- Joins a stack of hydraulic valves to pump, tank and cylinder of a press.
- Datum: the centre of the valve face, on top; x to the right, y to the rear.
- Valves: ISO 4401-03 face. P at (0, -10.4), T at (0, 10.4), A at (-8.8, 0), B at (8.7, 0); M5 screws at (-21.5, ±15.5), (19, ±16.25), reaching 9 deep.
- Below: the tank lid, with M8 threads at x = ±28, y = ±38, and a slot 36 wide and 66 long in y, centred on the datum. Pump line (P) and return pipe (T) come up through the slot.
- A leaves to the left and B to the right.
- All four lines have M18 x 1.5 studs, 12 long.
- Pressure 22 MPa in P and A, 6 MPa in B; pump flow 23 L/min.
- Mineral oil. Quantity: 360 a year.

Everything here can be reached with straight drillings, so I use a solid block of C45, 80 x 100 x 60, milled, cross-drilled and blackened. No drilling needs a plug.

P and T run straight down, 7 in diameter. Their valve ports are only 20.8 apart, which would leave under 3 mm between two M18 threads. I move the lower ports out to 30 apart, with 12 between them. Each 7 mm way still opens wholly into its port's 16.5 bottom.

A and B go down blind and meet 10 mm ways from the sides, 32 above the base. They end 25 above it, while the lower ports stop at 17, so 8 of steel parts them. Between neighbouring ways under the valve face 6.6 remains.

The M8 screws pass through 9 mm holes near the corners, clear of all ports. The valve threads are 12 deep for the 9 needed.

The model, in FreeCAD:

```python
"""Manifold. The origin is the centre of the base, 60 below the brief's datum."""

import FreeCAD as App
import Part
from FreeCAD import Vector

PORT = 18
PORT_THREAD = 14.5
PORT_DEPTH = 17
OIL_WAY = 10
BLOCK = (80, 100, 60)
BLOCK_HOLES = (56, 76)
BLOCK_PORT_Z = 32
BLOCK_PORT_Y = 15
VALVE_PORTS = {"P": (0, -10.4), "T": (0, 10.4), "A": (-8.8, 0), "B": (8.7, 0)}  # ISO 4401-03
VALVE_HOLES = [(-21.5, 15.5), (19, 16.25), (19, -16.25), (-21.5, -15.5)]
VALVE_WAY = 7
PITCH = {4: 0.7, 5: 0.8, 6: 1, 8: 1.25, 10: 1.5, 12: 1.75}
TAP_DRILL = {4: 3.3, 5: 4.2, 6: 5, 8: 6.8, 10: 8.5, 12: 10.2}
CLEAR = {4: 4.5, 5: 5.5, 6: 6.6, 8: 9, 10: 11, 12: 13.5}
TAP_DEPTH = {5: 12, 6: 13, 8: 16, 10: 22, 12: 24}  # blind threads

DOWN = Vector(0, 0, -1)
UP = Vector(0, 0, 1)


def top(points):
    """Points on the top face of the block."""
    return [Vector(x, y, BLOCK[2]) for x, y in points]


def bore(part, points, direction, d, depth=None):
    """Holes from a face of the block; through it if no depth is given."""
    for point in points:
        part = part.cut(Part.makeCylinder(d / 2, depth or max(BLOCK), point, direction))
    return part


def tapped(part, points, direction, size):
    """Blind threads, down from the face."""
    part = bore(part, points, direction, size, TAP_DEPTH[size])
    return bore(part, points, direction, TAP_DRILL[size], TAP_DEPTH[size] + 3 * PITCH[size])


def port(part, points, direction):
    part = bore(part, points, direction, PORT, PORT_THREAD)
    return bore(part, points, direction, PORT - 1.5, PORT_DEPTH)


result = Part.makeBox(*BLOCK, Vector(-BLOCK[0] / 2, -BLOCK[1] / 2, 0))
corners = [(i * BLOCK_HOLES[0] / 2, j * BLOCK_HOLES[1] / 2) for i in (-1, 1) for j in (-1, 1)]
result = bore(result, top(corners), DOWN, CLEAR[8])
result = tapped(result, top(VALVE_HOLES), DOWN, 5)
result = bore(result, top([VALVE_PORTS["P"], VALVE_PORTS["T"]]), DOWN, VALVE_WAY)
result = bore(
    result,
    top([VALVE_PORTS["A"], VALVE_PORTS["B"]]),
    DOWN,
    VALVE_WAY,
    BLOCK[2] - (BLOCK_PORT_Z - OIL_WAY / 2 - 2),
)
result = port(result, [Vector(0, -BLOCK_PORT_Y, 0), Vector(0, BLOCK_PORT_Y, 0)], UP)
for side in (1, -1):
    centre = Vector(side * BLOCK[0] / 2, 0, BLOCK_PORT_Z)
    inward = Vector(-side, 0, 0)
    result = port(result, [centre], inward)
    result = bore(result, [centre], inward, OIL_WAY, BLOCK[0] / 2 - VALVE_PORTS["B"][0])

result = result.removeSplitter()
Part.show(result)
```
